- Face plate of an incubator's controls, set into a plastic lid; 300 a year.
- Datum: its centre, as the user sees it; x right, y up, in mm.
- It lies on the flat, oval floor of a pocket, 338 × 90, round an opening of 232 × 48.
- Display board, 12 mm behind the plate's front face, on M3 standoffs at (±36, −17), (±108, −17) and (±108, 17).
- Three displays, each needing a clear 50 × 18, at x −72, 0 and 72, y 9.
- Seven key caps, 8.4 across: (108, 0), and 12 to each side of every display's centre at y −14.
- A printed film covers the front and needs a flat, rigid bed.
- Keys are pressed with about 3 N; wet hands.
- A silicone ring, 14 across, 8 in the bore and 0.5 thick, is glued to the plate's back round every key hole, to keep water off the board.

The plate has to stay flat under the film and hold six standoffs without screw heads on its front. I cut it by laser from 2 mm 5052 aluminium. This is soft enough to press the standoffs into 4.2 mm holes, and stiff enough behind the keys.

The outline is an ellipse of 332 × 84 mm. It leaves about 3 mm round it in the pocket and covers the opening's corners by some 7 mm, which is the narrowest part of the glue joint.

Key holes are 9 mm, so an 8.4 mm cap has 0.3 mm all round and can't bind. That gap would let water through; the silicone ring behind it closes on the cap, with 0.2 mm of squeeze all round, and has 2.5 mm of plate round the hole to stick to. The display windows are cut to the clear size with 1 mm corners. Between them and the lower keys a bridge of 9.5 mm remains, with 6.5 mm beside the right-hand key and 22 mm between neighbouring windows, so the plate isn't weakened where fingers press.

The model, in FreeCAD:

```python
"""Key panel."""

import FreeCAD as App
import Part
from FreeCAD import Vector


def grid(us, vs, centre=(0, 0)):
    return [(centre[0] + u, centre[1] + v) for v in vs for u in us]


def row(count, pitch):
    return [(k - (count - 1) / 2) * pitch for k in range(count)]


PANEL_T = 2
DIGITS = grid(row(3, 72), (9,))
KEYS = [(108, 0)] + [(x + u, -14) for x, _ in DIGITS for u in (-12, 12)]
DISPLAY_HOLES = grid(row(4, 72), (-17,)) + grid((-108, 108), (17,))


def holes(d, points, reach=10):
    return [Part.makeCylinder(d / 2, 2 * reach, Vector(x, y, -reach)) for x, y in points]


def windows(size, points, r, reach=10):
    w, h = size
    box = Part.makeBox(w, h, 2 * reach, Vector(-w / 2, -h / 2, -reach))
    corners = [e for e in box.Edges if e.BoundBox.ZLength > reach]
    window = box.makeFillet(r, corners)
    return [window.translated(Vector(x, y, 0)) for x, y in points]


def make_overlay(t):
    outline = Part.Ellipse(Vector(0, 0, 0), 166, 42).toShape()
    sheet = Part.Face(Part.Wire([outline])).extrude(Vector(0, 0, t))
    return sheet.cut(holes(9, KEYS))


panel = make_overlay(PANEL_T)
panel = panel.cut(windows((50, 18), DIGITS, 1))
panel = panel.cut(holes(4.2, DISPLAY_HOLES))

result = panel
Part.show(result)
```
